- Function: the hinge on which a caulk gun's trigger swings 52° inside its handle, for about 16,000 squeezes.
- Datum: the outer face of the handle's near wall, measured inward.
- Handle: two 1.5 mm sheet walls, at 0 to 1.5 mm and 19.5 to 21 mm. The near hole is 6.2 mm, the far one 4.7 mm.
- Trigger: two 1.2 mm walls, 17.5 mm across outside, with 6.3 mm holes. It must stay free after assembly, with no adjusting.
- A drive plate hangs above, its lower end 3.5 mm from the hinge's centre.
- Load: 550 N across the hinge, shared by the two handle walls.
- The user's hand passes over both ends.
- It goes in from the near side and must not come out.
- Damp conditions; 500,000 a year.

If setting a rivet squeezed the handle's walls together, the trigger would jam. So this one has a shoulder: 6 mm across and 19.5 mm long under the head, it ends on the inner face of the far wall. Only that wall is clamped, between the shoulder and the set tail, and the walls keep their spacing.

The 4.5 mm tail passes the far wall and is spread to 6.75 mm across and 1.4 mm high. The head is a low dome, 9.4 mm across and 2.4 mm high, with nothing to catch the hand.

The tail is the weakest section. Half the load on it gives 275 / 15.9 = 17 MPa in shear, so soft C10C is strong enough, and it heads and spreads well cold. Zinc plating keeps rust off. At a 3 mm radius the shoulder clears the plate by 0.5 mm.

The model, in CadQuery:

```python
"""Pivot rivet."""

import cadquery as cq

HANDLE_W = 21
GRIP_T = 1.5
PIVOT_RIVET = dict(head=9.4, high=2.4, body=6, long=HANDLE_W - GRIP_T, tail=4.5, grip=GRIP_T, upset=1.4)
SPREAD = 1.5


def shoulder_rivet(head, high, body, long, tail, grip, upset, is_set=True):
    """The head stands on z = 0; shoulder and tail point down."""
    end = -long - grip
    if is_set:
        tip = [(tail / 2, end), (SPREAD * tail / 2, end), (SPREAD * tail / 2, end - upset), (0, end - upset)]
    else:
        tip = [(tail / 2, end - upset * SPREAD**2), (0, end - upset * SPREAD**2)]
    rise = high - 0.4
    dome_r = ((head / 2) ** 2 + rise**2) / (2 * rise)
    return (
        cq.Workplane("XZ")
        .moveTo(0, high)
        .radiusArc((head / 2, 0.4), dome_r)
        .polyline(
            [(head / 2, 0), (body / 2, 0), (body / 2, -long), (tail / 2, -long), *tip],
            includeCurrent=True,
        )
        .close()
        .revolve(360, (0, 0, 0), (0, 1, 0))
    )


result = shoulder_rivet(**PIVOT_RIVET)
```
